- Job: stiffen a robot's chassis plate between the two column gussets and the rear castors
- Datum: top of the chassis plate, on the robot's middle line; the part stands along x
- Chassis: 3.42 mm steel, with five slots 12.5 × 3.54 mm at x = 0, ±90 and ±180
- Gussets: two upright plates at x = ±70 to ±74.8, square to this part, each with a notch 3.54 mm wide and 30 mm high that passes over it
- Rear castors: centred at x = ±140, 60 mm behind; their round openings in the plate come to within 9 mm of this part's middle plane
- Load: a push on the robot's face can put 160 N on each rear castor
- Room: the plate ends at x = ±241
- Indoors, hidden
- Quantity: 1,000 a year

The castor load bends the plate about the gussets: 160 N × 68 mm = 11 N m. A strip standing on edge resists this with little steel. At 30 × 3.04 mm its section modulus is 456 mm³, so even alone it sees only 24 MPa. A 100 mm width of the flat plate has about a twentieth of its stiffness.

It is laser-cut from mild steel, which welds to the chassis and gussets, and is powder coated with them. Five tabs, 12 mm wide and as deep as the plate is thick, drop into the slots and hold it in place for welding.

The strip is 400 mm long, so it reaches well past both castors. It keeps its full 30 mm height out to x = ±90, beyond the gussets. From there it tapers to 10 mm at the ends, where the bending has faded.

CAD program (CadQuery, mm):

```python
"""Cross member, drawn lying flat: y is the height above the top of the chassis plate, and z runs through the thickness."""

import cadquery as cq

HEAVY = 3.42
THICK = 3.04
TAB_W = 12
UPRIGHT_X = 60
UPRIGHT_W = 20
UPRIGHT_FACE = UPRIGHT_X + UPRIGHT_W / 2
RIB_END = 10
CROSS_L = 400
CROSS_H = 30
CROSS_TABS = range(-180, 181, 90)


def both_sides(half):
    """An outline from the corners of its half on +x."""
    return [*half, *[(-x, y) for x, y in reversed(half)]]


tabs = (
    cq.Workplane("XY")
    .pushPoints([(x, -HEAVY / 2) for x in CROSS_TABS])
    .rect(TAB_W, HEAVY)
    .extrude(THICK)
)

member = (
    cq.Workplane("XY")
    .polyline(both_sides([(CROSS_L / 2, 0), (CROSS_L / 2, RIB_END), (UPRIGHT_FACE + UPRIGHT_W, CROSS_H)]))
    .close()
    .extrude(THICK)
    .edges("|Z")
    .edges("not <Y")
    .fillet(4)
    .union(tabs)
)

result = member
```
